Inside a monorail trolley a 15 mm deck plate sits on top of a 50 × 100 mm hollow column, and its free end is pulled upward by 4.5 kN, 123 mm from the column's face, so the corner under the deck tends to open. This part braces that corner at two places, 36 mm either side of the column's middle, where a weld already runs along the joint. From 43 mm below the deck downward a current collector's arms leave only the first 22 mm beside the column free; above that there are 80 mm. The yearly need is 240.

The bending moment is greatest at the column's face: 4.5 × 123 = 550 N m. A brace reaching 38 mm along the deck moves the unsupported section out to 85 mm, where 380 N m remain.

Down the column it runs 68 mm, to spread the pull along the wall. It tapers as it goes and is 19 mm wide where the collector's arms begin, inside the 22 mm allowed.

The inner corner is cut off by 8 mm to pass over the existing weld. The two tips end in flats of 6 mm, because a sharp point would burn away in welding. It is laser-cut from 8 mm S355, like the frame around it, and needs no holes or machining.

The model, in FreeCAD:

```python
"""Gusset."""

import FreeCAD as App
import Part
from FreeCAD import Vector

GUSSET_OUT = 38
GUSSET_DOWN = 68
LIGHT_T = 8

corners = [(0, -8), (8, 0), (GUSSET_OUT, 0), (GUSSET_OUT, -6), (6, -GUSSET_DOWN), (0, -GUSSET_DOWN)]
points = [Vector(x, -LIGHT_T / 2, z) for x, z in corners]
profile = Part.Face(Part.makePolygon(points + points[:1]))
gusset = profile.extrude(Vector(0, LIGHT_T, 0))

result = gusset
Part.show(result)
```
